- Takes the slack out of a 6.35 mm pitch roller chain between two sprockets, and keeps the chain off strong magnets beside it.
- Datum: midway between the sprockets, at axle height, on the inner face of a 10 mm aluminium wall. Depth runs from the wall.
- Chain: middle at depth 6.4 mm. It reaches 3.9 mm to each side over its rivets and 4.8 mm over the connecting link. Its plates reach 2.8 mm below the pitch line.
- The lower run's pitch line lies 14.3 mm below the datum and must be lifted to 5.5 mm below it, at a slope of about 7° to each side.
- As the chain wears, the shoe must be reset up to 10 mm higher from outside the wall.
- Magnets and their yoke start at depth 15 mm. A cover lies 20 mm below the datum.
- Up to 100 N downward from the chain. Grit, little oil. 500 a year.

Steel would be dragged toward the magnets, so the shoe is brass. It also runs well against a steel chain with little oil and mills quickly.

The running face peaks 8.3 mm below the datum, directly under the lifted chain's plates. It falls away at 10° to each side, steeper than the new chain's 7°, so a new chain leaves it without riding on the ends.

A flange 2.3 mm thick keeps the chain from the magnets. Its face is at depth 11.7 mm: 0.5 mm clear of the connecting link and 1.4 mm clear of the rivets. Its back is at 14 mm, 1 mm short of the magnets. The flange runs 6 mm past the shoe at each end, with a ramp 1.2 mm deep there that leads a swaying chain in.

Two M4 threads go through the block, 14 mm apart. Screws from outside the wall, in upright slots, let it be reset as the chain wears.

The model, in FreeCAD:

```python
"""Chain shoe."""

import FreeCAD as App
import Part
from FreeCAD import Vector
from math import pi, radians, sin, sqrt, tan

WHEEL_D = 50
WHEELBASE = 145.5
AXLE_Z = WHEEL_D / 2
GEAR_OUT = 32
CHAIN_PITCH, SPROCKET_TEETH, CHAIN_SPAN, SPROCKET_T, LINK_R = 6.35, 14, 23, 2.8, 2.8  # ANSI 25 chain
CLIP_REACH = 4.8
CHAIN_Y, SPROCKET_R = GEAR_OUT - SPROCKET_T / 2, CHAIN_PITCH / 2 / sin(pi / SPROCKET_TEETH)
CHAIN_SLACK = 2 * CHAIN_SPAN * CHAIN_PITCH - 2 * WHEELBASE
CHAIN_LIFT = sqrt(CHAIN_SLACK / 2 * (WHEELBASE - CHAIN_PITCH + CHAIN_SLACK / 2))
SHOE_L = 28
SHOE_FOOT = 7.5
SHOE_FLANGE = (2.3, 6)
SHOE_RAMP = (6, 1.2)
SHOE_SCREW_X = 7
SHOE_SCREW_Z = 12
SHOE_TOP, SHOE_Y = AXLE_Z - SPROCKET_R + CHAIN_LIFT - LINK_R, CHAIN_Y - CLIP_REACH - 0.5
ROOM_Y = 37


def outline(*corners):
    """A polygon through (x, y) or (x, y, corner radius)."""
    p, turns = [Vector(c[0], c[1], 0) for c in corners], []
    for k, corner in enumerate(corners):
        u, v = (p[k - 1] - p[k]).normalize(), (p[(k + 1) % len(p)] - p[k]).normalize()
        r, half = corner[2] if len(corner) > 2 else 0, u.getAngle(v) / 2
        if r:
            middle = (u + v).normalize() * (r * (1 / sin(half) - 1))
            turns.append([p[k] + u * (r / tan(half)), p[k] + middle, p[k] + v * (r / tan(half))])
        else:
            turns.append([p[k]])
    edges = []
    for turn, after in zip(turns, turns[1:] + turns[:1]):
        if len(turn) > 1:
            edges.append(Part.Arc(*turn).toShape())
        if (after[0] - turn[-1]).Length > 1e-6:
            edges.append(Part.LineSegment(turn[-1], after[0]).toShape())
    return Part.Face(Part.Wire(edges))


def prism(face, start, end):
    return face.translated(Vector(0, 0, start)).extrude(Vector(0, 0, end - start))


def make_chain_shoe():
    """Drawn in the XY plane, with the wall at Z = 0 and depth along +Z. Y counts up from the floor under the wheels, so the datum lies at Y = 25. Brass, so that the magnets leave it be; its flange keeps the chain off them.
    The flange stands clear of the connecting link, and a ramp at each end leads a swaying chain in."""
    half, width, (thick, high), (ramp, fall) = SHOE_L / 2, ROOM_Y - SHOE_Y, SHOE_FLANGE, SHOE_RAMP
    ends, tip = SHOE_TOP - (half - 4) * tan(radians(10)), half + ramp
    body = prism(outline((-half, SHOE_FOOT), (half, SHOE_FOOT), (half, ends, 2), (4, SHOE_TOP, 8), (-4, SHOE_TOP, 8), (-half, ends, 2)), 0, width)
    flange = prism(outline((-tip, SHOE_FOOT), (tip, SHOE_FOOT), (tip, SHOE_TOP + high, 3), (-tip, SHOE_TOP + high, 3)), width, width + thick)
    shoe = body.fuse(flange).removeSplitter()
    for side in (-1, 1):
        corners = [Vector(side * x, SHOE_FOOT, z) for x, z in ((half, width), (tip, width), (tip, width + fall), (half, width))]
        shoe = shoe.cut(Part.Face(Part.makePolygon(corners)).extrude(Vector(0, SHOE_TOP + high - SHOE_FOOT, 0)))
    for x in (-SHOE_SCREW_X, SHOE_SCREW_X):
        shoe = shoe.cut(Part.makeCylinder(4 / 2, width + thick, Vector(x, SHOE_SCREW_Z, 0)))
    return shoe.removeSplitter()


result = make_chain_shoe()
Part.show(result)
```
